A quadcopter's battery, 1.4 kg, is strapped up against the underside of a flat plate. We need something between the two that keeps the battery from sliding and rattling, and keeps screw heads off its thin wrap.

With the straps tight the gap is 4.6 mm. From the plate's centre (x across, y along, mm), these places must stay free: screw heads 5.7 across and 1.7 high at (±21.3, ±39.0), and 7 mm key holes at (±10.5, ±31.8) and (±10, -47). The plate has a window of 34 x 44 in its middle and is 50 wide where the straps pass, at y = -27 and 18. At full throttle the battery pulls away from the plate with 67 N, and the straps give a little. The piece stays on the plate when the battery is changed. 20,000 a year.

The straps stretch under 67 N, so the piece has to follow the battery as it moves away. Foam of 7 mm, squeezed by a third to 4.6 mm, does that. A pad cut to the gap's own thickness would lose touch at once. In the squeezed state the screw heads still stand almost 3 mm clear of the battery.

The outline is a cross. The middle, 44 x 52 mm, covers the plate's window and rests on a rim 5 mm wide at the sides and 4 mm at the ends. From it a tongue 11 mm wide runs to 56 mm each way, between the key holes, and steadies the battery's ends. One shape at both ends clears every screw head. The key holes at y = -47 set the tongue's width: their edges are 13 mm apart, so a tongue of 13 mm has no room to spare, and foam cut or stuck half a millimetre off covers the edge of a hole. The 11 mm tongue leaves 1 mm on each side.

It is a flat piece with rounded corners, so a rule die cuts it from sheet in one stroke. Adhesive holds it to the plate.

The model, in FreeCAD:

```python
"""Pack pad."""

import math

import FreeCAD as App
import Part
from FreeCAD import Vector

PAD_FREE = 7


def outline(corners):
    """A face from corners (x, y, radius)."""
    points = [Vector(x, y, 0) for x, y, _ in corners]
    arcs = []
    for i, (x, y, radius) in enumerate(corners):
        corner = points[i]
        back = (points[i - 1] - corner).normalize()
        ahead = (points[(i + 1) % len(points)] - corner).normalize()
        half_angle = back.getAngle(ahead) / 2
        setback = radius / math.tan(half_angle)
        inward = (back + ahead).normalize()
        start = corner + back * setback
        middle = corner + inward * (radius / math.sin(half_angle) - radius)
        end = corner + ahead * setback
        arcs.append((start, middle, end))

    edges = []
    for i, (start, middle, end) in enumerate(arcs):
        edges.append(Part.Arc(start, middle, end).toShape())
        edges.append(Part.LineSegment(end, arcs[(i + 1) % len(arcs)][0]).toShape())
    return Part.Face(Part.Wire(edges))


def symmetric(half):
    """A face from the corners of its right half."""
    return outline([*half, *((-x, y, r) for x, y, r in reversed(half))])


PAD_OUTLINE = [(5.5, -56, 4), (5.5, -26, 3), (22, -26, 4), (22, 26, 4), (5.5, 26, 3), (5.5, 56, 4)]  # clears the screw heads; the tongue passes the key holes at y = -47 with 1 mm on each side

pad = symmetric(PAD_OUTLINE).extrude(Vector(0, 0, PAD_FREE))

result = pad
Part.show(result)
```
